Design the rear half of a joint actuator's housing, 1,000 a year. It covers a spinning rotor and carries the driver board and its cover. Measure rearward from the front half's joint face; angles are anticlockwise seen from the front.

- Front half: spigot 77.95 mm, 1 mm long; six M3 threads on a 74 mm circle from 0°; 2.5 mm dowel at radius 36.7, 16°, ending at 3.8. Outline 80 mm, with 19° notches down to 71.5 mm at 30, 75, 105, 195, 225, 270, 315 and 345°. Run flush with it.
- Rotor: 68 mm across, ending at 14.1; its 10 mm hub ends at 17.3.
- Motor plug: stem 3.5 mm thick, tapering to 3.2 mm near the board, at radius 36.25, end centres 17.4° apart about 150°.
- Board: front face at 19.3, four M2 on a 51 mm circle, ±60° and ±120° from 330°.
- Cover: seats at 17.5, four M2 on a 64 mm circle, 45° off 330°; centring lips 62.3 mm across, 0.8 high.

Indoor use, no output load.

Everything that must run true here lies on one axis, so the part is turned from 6061-T6 bar and then milled. A casting would need the same seats cut.

The 69 mm bore clears the rotor by 0.5 mm all round and leaves 1.25 mm of wall behind the notches. The floor starts at 14.6, also 0.5 mm behind the rotor, and has a 44 mm opening through which the hub passes. The spigot seats in a 78 mm bore and bottoms there, which leaves the outer seam 0.1 mm open.

The plug needs room outside the rotor, so a 4.4 mm wide channel is milled into the wall at 150°, where the outline has no notch. A 3.4 mm slot takes the stem through the floor.

A 62.4 mm recess behind the floor centres the cover. Four stand-offs rise from it to the board. Six 3.2 mm holes take the housing screws through the full-width parts of the rim. Black anodising protects the outside.

CAD program (FreeCAD, mm):

```python
"""Rear housing.

z = 0 lies 6 mm in front of the front half's joint face and +z points forward, so a place d behind that face is at z = -6 - d.
"""

import math
import FreeCAD as App
import Part
from FreeCAD import Vector

EDGE = 0.3  # broken edges and lead-ins
FINE_EDGE = 0.2
SLIP = 0.03  # play on the diameter of a pin
DRILL_POINT = 140
REAM_STOCK = 0.2
REAM_SHORT = 0.5
BODY_D = 80
Z_SEAM = -6
Z_SPIGOT = -7
Z_REAR = -23.5
SEAM_GAP = 0.1
SPIGOT_D = 78
NOTCH_ANGLES = (30, 75, 105, 195, 225, 270, 315, 345)
NOTCH_SPAN, NOTCH_FLOOR_D, NOTCH_R, LOBE_R = 19, 71.5, 3, 0.8
TIE_CIRCLE_D = 74
TIE_COUNT = 6
TIE_HOLE_D = 3.2
PORT_ANGLE = 330
LEAD_ANGLE = PORT_ANGLE - 180
BORE_D = 69
Z_FLOOR = -20.6
CHANNEL_AT, CHANNEL_WIDTH = 35.9, 4.4  # the motor plug's way past the rotor
DOWEL_D = 2.5
DOWEL_AT = 36.7
DOWEL_ANGLE = 16
DOWEL_DEPTH = 3.2
RECESS_D, Z_RECESS, RECESS_R, FLOOR_BORE_D = 62.4, -21.9, 2, 44
EAR_CIRCLE_D = 64
EAR_COUNT = 4
EAR_START = 45
EAR_D = 6.6
SMALL_M = 2
Z_BOARD = -25.3
STANDOFF_CIRCLE_D, STANDOFF_ANGLES, STANDOFF_D = 51, (60, 120, 240, 300), 4.6
PLUG_AT = 36.25
PLUG_SLOT = 3.4
PLUG_SPAN = 17.4


def polar(radius, angle):
    return radius * math.cos(math.radians(angle)), radius * math.sin(math.radians(angle))


def turned(point, angle):
    c, s = polar(1, angle)
    return point[0] * c - point[1] * s, point[0] * s + point[1] * c


def circle_of(diameter, count, start=0):
    return [polar(diameter / 2, start + k * 360 / count) for k in range(count)]


def chamfered(corners):
    """(radius, z) points of a turned outline from its (diameter, z) or (diameter, z, chamfer) corners."""
    points, out = [(c[0] / 2, c[1]) for c in corners], []
    for k, (corner, here) in enumerate(zip(corners, points)):
        if len(corner) == 2:
            out.append(here)
            continue
        for other in (points[k - 1], points[(k + 1) % len(points)]):
            share = corner[2] / math.dist(here, other)
            out.append((here[0] + (other[0] - here[0]) * share, here[1] + (other[1] - here[1]) * share))
    return out


def half_section(*corners):
    points = [Vector(r, 0, z) for r, z in chamfered(corners)]
    return Part.Face(Part.makePolygon(points + points[:1]))


def revolved(section):
    return section.revolve(Vector(0, 0, 0), Vector(0, 0, 1), 360)


def turned_edge(tip_d, z, toward):
    """The section that is turned off the tips of the rim's lobes, which end at z and run that way from there."""
    return half_section((tip_d - 2 * FINE_EDGE, z), (tip_d + 2 * FINE_EDGE, z), (tip_d + 2 * FINE_EDGE, z + toward * 2 * FINE_EDGE))


def arc(*points):
    return Part.Arc(*(Vector(*p) for p in points)).toShape()


def arc_about_axis(radius, start, end):
    return arc(*(polar(radius, a) for a in (start, (start + end) / 2, end)))


def rounding(start, centre, end):
    """The short arc about a centre from start to end."""
    start, centre, end = Vector(*start), Vector(*centre), Vector(*end)
    way = (start + end) * 0.5 - centre
    way.normalize()
    return Part.Arc(start, centre + way * (start - centre).Length, end).toShape()


def face_of(edges):
    return Part.Face(Part.Wire(Part.sortEdges(edges)[0]))


def point_length(diameter):
    return diameter / 2 / math.tan(math.radians(DRILL_POINT / 2))


def blind_hole(diameter, depth, core, core_depth, mouth):
    """A finished hole below z = 0, with its lead-in and the drilled core under it."""
    return revolved(half_section((0, 0), (diameter + 2 * mouth, 0), (diameter, -mouth), (diameter, -depth), (core, -depth),
                                 (core, -core_depth), (0, -core_depth - point_length(core))))


def reamed_hole(diameter, depth):
    return blind_hole(diameter, depth, round(diameter - REAM_STOCK, 1), depth + REAM_SHORT, FINE_EDGE)


DOWEL_PLACE = polar(DOWEL_AT, DOWEL_ANGLE)
EAR_PLACES = [turned(p, PORT_ANGLE) for p in circle_of(EAR_CIRCLE_D, EAR_COUNT, EAR_START)]
STANDOFF_PLACES = [polar(STANDOFF_CIRCLE_D / 2, PORT_ANGLE + a) for a in STANDOFF_ANGLES]


def rim_face():
    body_r, floor_r = BODY_D / 2, NOTCH_FLOOR_D / 2
    lobe_at, root_at = body_r - LOBE_R, floor_r + NOTCH_R  # centres of the roundings
    lobe_turn = math.degrees(math.asin(LOBE_R / lobe_at))
    root_turn = math.degrees(math.asin(NOTCH_R / root_at))
    half = NOTCH_SPAN / 2
    edges = []
    for k, angle in enumerate(NOTCH_ANGLES):
        for way in (-1, 1):
            wall = angle + way * half
            tip, root = wall + way * lobe_turn, wall - way * root_turn
            top = polar(math.sqrt(lobe_at ** 2 - LOBE_R ** 2), wall)
            bottom = polar(math.sqrt(root_at ** 2 - NOTCH_R ** 2), wall)
            edges.append(rounding(polar(body_r, tip), polar(lobe_at, tip), top))
            edges.append(Part.LineSegment(Vector(*top), Vector(*bottom)).toShape())
            edges.append(rounding(bottom, polar(root_at, root), polar(floor_r, root)))
        edges.append(arc_about_axis(floor_r, angle - half + root_turn, angle + half - root_turn))
        following = NOTCH_ANGLES[k + 1] if k + 1 < len(NOTCH_ANGLES) else NOTCH_ANGLES[0] + 360
        edges.append(arc_about_axis(body_r, angle + half + lobe_turn, following - half - lobe_turn))
    return face_of(edges)


def arc_slot(radius, width, span, middle=LEAD_ANGLE):
    """A slot about the axis, whose ends' centres lie span degrees apart."""
    inner, outer = radius - width / 2, radius + width / 2
    edges = [arc_about_axis(side, middle - span / 2, middle + span / 2) for side in (inner, outer)]
    for way in (-1, 1):
        edges.append(arc(*(turned(p, middle + way * span / 2) for p in ((inner, 0), (radius, way * width / 2), (outer, 0)))))
    return face_of(edges)


def recess_face():
    """The recess under the board, which keeps clear of the cover screws."""
    recess_r, ear_at, ear_r = RECESS_D / 2, EAR_CIRCLE_D / 2, EAR_D / 2
    centre_at, reach = recess_r - RECESS_R, ear_r + RECESS_R
    turn = math.degrees(math.acos((centre_at ** 2 + ear_at ** 2 - reach ** 2) / (2 * centre_at * ear_at)))
    step = 360 / EAR_COUNT
    edges = []
    for k in range(EAR_COUNT):
        angle = PORT_ANGLE + EAR_START + k * step
        ear = polar(ear_at, angle)
        ends = []
        for way in (-1, 1):
            centre = polar(centre_at, angle + way * turn)
            end = tuple(e + (c - e) * ear_r / reach for e, c in zip(ear, centre))
            edges.append(rounding(polar(recess_r, angle + way * turn), centre, end))
            ends.append(end)
        edges.append(arc(ends[0], polar(ear_at - ear_r, angle), ends[1]))
        edges.append(arc_about_axis(recess_r, angle + turn, angle + step - turn))
    return face_of(edges)


def rear_edges(shape, max_radius):
    """The edges in the rear face that lie within a radius."""
    return [e for e in shape.Edges
            if all(abs(v.Z - Z_REAR) < 1e-4 and math.hypot(v.X, v.Y) < max_radius for v in e.Vertexes)]


z_lip = Z_SEAM - SEAM_GAP
housing = rim_face().translated(Vector(0, 0, z_lip)).extrude(Vector(0, 0, Z_REAR - z_lip))
housing = housing.makeChamfer(EDGE, rear_edges(housing, BODY_D))
housing = housing.cut(recess_face().translated(Vector(0, 0, Z_RECESS)).extrude(Vector(0, 0, Z_REAR - Z_RECESS)))
housing = housing.makeChamfer(FINE_EDGE, rear_edges(housing, EAR_CIRCLE_D / 2))
housing = housing.cut(revolved(turned_edge(BODY_D, z_lip, -1)))  # the seam's bevel

# The board's stand-offs
standoffs = [Part.makeCylinder(STANDOFF_D / 2, Z_RECESS - Z_BOARD, Vector(x, y, Z_BOARD)) for x, y in STANDOFF_PLACES]
housing = housing.multiFuse(standoffs).removeSplitter()

# Spigot seat, rotor room, and the motor plug's channel and slot
housing = housing.cut(revolved(half_section(
    (0, z_lip), (SPIGOT_D + 2 * FINE_EDGE, z_lip), (SPIGOT_D, z_lip - FINE_EDGE), (SPIGOT_D, Z_SPIGOT), (BORE_D, Z_SPIGOT, FINE_EDGE),
    (BORE_D, Z_FLOOR), (FLOOR_BORE_D, Z_FLOOR), (FLOOR_BORE_D, Z_BOARD), (0, Z_BOARD))))
housing = housing.cut(arc_slot(CHANNEL_AT, CHANNEL_WIDTH, PLUG_SPAN).extrude(Vector(0, 0, Z_FLOOR)))
housing = housing.cut(arc_slot(PLUG_AT, PLUG_SLOT, PLUG_SPAN).extrude(Vector(0, 0, Z_REAR)))

for x, y in circle_of(TIE_CIRCLE_D, TIE_COUNT):
    housing = housing.cut(Part.makeCylinder(TIE_HOLE_D / 2, -Z_BOARD, Vector(x, y, Z_BOARD)))
housing = housing.cut(reamed_hole(DOWEL_D + SLIP, DOWEL_DEPTH).translated(Vector(*DOWEL_PLACE, Z_SPIGOT)))
for x, y in EAR_PLACES + STANDOFF_PLACES:
    housing = housing.cut(Part.makeCylinder(SMALL_M / 2, Z_FLOOR - Z_BOARD, Vector(x, y, Z_BOARD)))

result = housing.removeSplitter()
Part.show(result)
```
